Welding tools bolt to the last axis of a robot through this part. Angles are seen from the tool's side.

- Tool: register 45 H7, six M4 on a 56 mm circle from 0°, 4 mm pin at 15°. The tool's plate, Ø76, lies flat on the face, 12 mm in front of the reducer's output.
- Reducer output: Ø80, with six M4 threads 11 mm deep on a 68 mm circle from 30°, and a 4 mm dowel hole at 165°. Its face stands 2 mm out of the reducer's fixed case, Ø112.
- A fixed liner, Ø40, comes through the output and ends 4.5 mm behind the tool's face. A lip seal, 40 x 47 x 4, must sit here and keep grease in.
- Loads: 6 kg, with peaks of 53 N m bending and 42 N m twist.
- The zero position must be visible from outside, against a notch in the wrist at 270°.
- Spatter and heat; 400 a year.

Two bolt patterns, a seal and two registers have to share a ring 12 mm thick. The part is turned from C45, which keeps M4 threads sound through many tool changes and lets the registers run true to each other.

A 1.5 mm deep recess fits over the Ø80 output and centres the flange. Its screws are sunk 4.5 mm, so the 4 mm heads stay below the tool's face; M4 x 16 then reach 8.5 mm into the output. Six of them at about 3 kN hold 92 N m by friction, twice the peak twist, and the dowel sets the angle.

In the bore, the 45 mm register is 4 mm deep. A 42 mm land behind it clears the liner by 1 mm and backs the 47 mm seal seat. The tool threads go right through to the joint with the output, which grease can reach, so that joint is set in liquid gasket, round each hole. The rim widens to Ø92 round the output and carries the zero notch. The surface is blackened.

The part in CadQuery (millimetres):

```python
"""Tool flange. The origin is the wrist centre, on the flange's axis: the tool's face is at z = -140 and looks along -z, and the reducer's output ends at z = -128. Angles seen from the tool's side run from +x toward -y."""

import math
import cadquery as cq

LEAD_IN = 0.5
CLEAR = {4: 4.5}
DOWEL_GRIP, DOWEL_PLAY = 0.01, 0.02  # a dowel is pressed into one piece and slides in the other
NOTCH = (12, 6, 2.5)  # a zero notch across an edge: length, width, corner radius; it is in line with the wrist's notch when the axis is at zero


def polar(radius, angle):
    return radius * math.cos(math.radians(angle)), radius * math.sin(math.radians(angle))


def reamed(size, depth):
    """The room of a reamed hole below z = 0, with the drilled hole that lies under it."""
    core, deep = round(size - 0.2, 1), depth + 0.52
    return (
        cq.Workplane("XZ")
        .polyline([(0, 0.5), (size / 2, 0.5), (size / 2, -depth), (core / 2, -depth), (core / 2, -deep), (0, -deep - 0.3 * core)])
        .close()
        .revolve(360, (0, 0), (0, 1))
    )


SW25_OUT = 80
SW25_OUT_PCD = 68
LINER_D = 40
LINER_SEAL = 47
LINER_SEAL_WIDTH = 4
OUTPUT_Z, FLANGE_Z, REGISTER, TOOL_PCD = -128, -140, 45, 56
# (diameter, z)
TOOL_FLANGE = {
    "outside": [(80, FLANGE_Z), (82, FLANGE_Z + 4), (92, OUTPUT_Z - 1.5), (92, OUTPUT_Z + 1.5)],
    "inside": [
        (REGISTER + 1, FLANGE_Z),
        (REGISTER, FLANGE_Z + LEAD_IN),
        (REGISTER, FLANGE_Z + 4),
        (LINER_D + 2, FLANGE_Z + 4),
        (LINER_D + 2, OUTPUT_Z - LINER_SEAL_WIDTH),
        (LINER_SEAL, OUTPUT_Z - LINER_SEAL_WIDTH),
        (LINER_SEAL, OUTPUT_Z - LEAD_IN),
        (LINER_SEAL + 1, OUTPUT_Z),
        (SW25_OUT, OUTPUT_Z),
        (SW25_OUT, OUTPUT_Z + 1),
        (SW25_OUT + 1, OUTPUT_Z + 1.5),
    ],
}
TOOL_FACE = cq.Plane(origin=(0, 0, FLANGE_Z), xDir=(1, 0, 0), normal=(0, 0, -1))
TOOL_DOWEL, OUTPUT_DOWEL = polar(TOOL_PCD / 2, 15), polar(SW25_OUT_PCD / 2, 195)

profile = TOOL_FLANGE["outside"] + TOOL_FLANGE["inside"][::-1]
piece = (
    cq.Workplane("XZ")
    .polyline([(d / 2, z) for d, z in profile])
    .close()
    .revolve(360, (0, 0), (0, 1))
)

# screw seats and screw holes, then tool screws
piece = (
    piece.copyWorkplane(cq.Workplane(TOOL_FACE))
    .polarArray(SW25_OUT_PCD / 2, 30, 360, 6)
    .cboreHole(CLEAR[4], 7.5, 4.5)
    .polarArray(TOOL_PCD / 2, 0, 360, 6)
    .hole(4)
)

# pin hole
pin_hole = (
    reamed(4 + DOWEL_PLAY, 5)
    .rotate((0, 0, 0), (1, 0, 0), 180)
    .translate((TOOL_DOWEL[0], -TOOL_DOWEL[1], FLANGE_Z))
)

# output dowel: for half of a dowel that is twice as long as it is thick
output_dowel = reamed(4 - DOWEL_GRIP, 4).translate((*OUTPUT_DOWEL, OUTPUT_Z))

# zero notch
zero_notch = (
    cq.Workplane("XY", origin=(0, 49, OUTPUT_Z + 1.5 - 7.5))
    .rect(NOTCH[1], NOTCH[0])
    .extrude(7.5 + 0.5)
    .edges("|Z")
    .fillet(NOTCH[2])
)

result = piece.cut(pin_hole).cut(output_dowel).cut(zero_notch)
```
